A 120 g circuit breaker hangs on a 35 mm rail by a fixed hook at the top and a sprung catch at the bottom. The catch is to be designed, for 2,000,000 breakers a year.

Zero is the rail's lower edge, where it touches the case. Heights are in mm, up positive.

- The rail's lip is 1 thick. Nothing may reach more than 5.5 behind the case's rail face.
- The catch slides vertically in case openings 10.4 wide, from 0 to 3.2 behind that face.
- A coil spring, 3.2 outside, has its axis 1.65 in front of the face. With the breaker off the rail its upper end is at -6.2, where it pushes up with 8.4 N; its rate is 7 N/mm.
- The case offers an upward stop at -4.4 for whatever the spring pushes, and a downward stop behind the face at -3.2.
- The fixed hook reaches 1.2 down behind the rail's upper lip. The breaker is hung on it, snaps on by a push at its lower end and comes off with a screwdriver. The case ends at -22.4.
- It must hold in 5 g shocks up and down the board.

Snapping on means sliding over a steel edge under spring load, which suits acetal: it is tough and slides without grease. The clip is injection moulded as a flat slide, 10 mm wide and 3 mm thick.

- **Grip:** off the rail its shoulder stands at +0.6 mm, so the rail pushes it back by that much. The spring then gives 8.4 + 7 x 0.6 = 12.6 N, against 0.12 x 5 x 9.81 = 5.9 N in a shock.
- **Catch:** on the rail it reaches 1.5 mm up behind the lip, with 0.1 mm of play on its thickness. A ramp of about 42° lets the rail push it aside.
- **Travel:** measured from its place off the rail, the catch's underside meets the case after 2.4 mm, and 2.1 mm frees the rail.
- **Peg:** 3 mm wide, it stands forward into the spring's path, and its top meets the upper stop.
- **Tail:** it passes the case's end by 2.7 mm and has a 6 x 1.6 mm slot for the screwdriver.
- **Recess:** 1.4 mm deep in the back, it avoids a thick section that would sink.

The part in CadQuery (millimetres):

```python
"""Rail clip. Sprung catch for the TH35 rail, drawn flat: X across the case, Y up from the breaker's middle, Z toward the front from the case's rail face.

The brief's zero, the rail's lower edge, lies at Y = -17.3.
"""

import cadquery as cq

DRAFT = 0.6
REAR = -5.5
RAIL_TOP = 17.7
RAIL_W = 35
RAIL_SLOT = 1.1
FOOT = -20.5
CLIP_X = (-3.1, -0.1)
CLIP_HALF = 5
CLIP_TAIL = -42.4
CLIP_REACH = 1.5
CLIP_TRAVEL = 2.4
CLIP_PEG = (-23.5, -21.7)
CLIP_Y = RAIL_TOP - RAIL_W + 0.6  # the rail pushes the clip's shoulder back by 0.6, so that it is gripped


def block(z0, z1, x0, y0, x1, y1, draft=0):
    """A block from z0 to z1, narrowing by the draft on the way."""
    plane = cq.Plane(
        origin=((x0 + x1) / 2, (y0 + y1) / 2, z0),
        xDir=(1, 0, 0),
        normal=(0, 0, 1 if z1 > z0 else -1),
    )
    return cq.Workplane(plane).rect(x1 - x0, y1 - y0).extrude(abs(z1 - z0), taper=draft)


back, face = CLIP_X

plate = block(back, face, -CLIP_HALF, CLIP_TAIL, CLIP_HALF, CLIP_Y).edges("|Z").edges("<Y").fillet(1)
shoulder = block(
    -RAIL_SLOT, REAR + 0.1,
    -CLIP_HALF, FOOT + CLIP_TRAVEL - 0.03, CLIP_HALF, CLIP_Y + CLIP_REACH,
    draft=DRAFT,
)
lead_in = (
    cq.Workplane("YZ")
    .polyline([
        (CLIP_Y + CLIP_REACH, -2.6),
        (CLIP_Y - 1, REAR + 0.1),
        (CLIP_Y - 1, -7),
        (CLIP_Y + 3, -7),
        (CLIP_Y + 3, -2.6),
    ])
    .close()
    .extrude(CLIP_HALF + 1, both=True)
)
peg = block(face, 3.2, -1.5, CLIP_PEG[0], 1.5, CLIP_PEG[1], draft=DRAFT)

result = (
    plate
    .union(shoulder)
    .cut(lead_in)
    .union(peg)
    .cut(block(back, face, -3, CLIP_TAIL + 1.2, 3, CLIP_TAIL + 2.8))  # for a screwdriver
    .cut(block(back, back + 1.4, -3.5, -37.5, 3.5, -23))
)
```
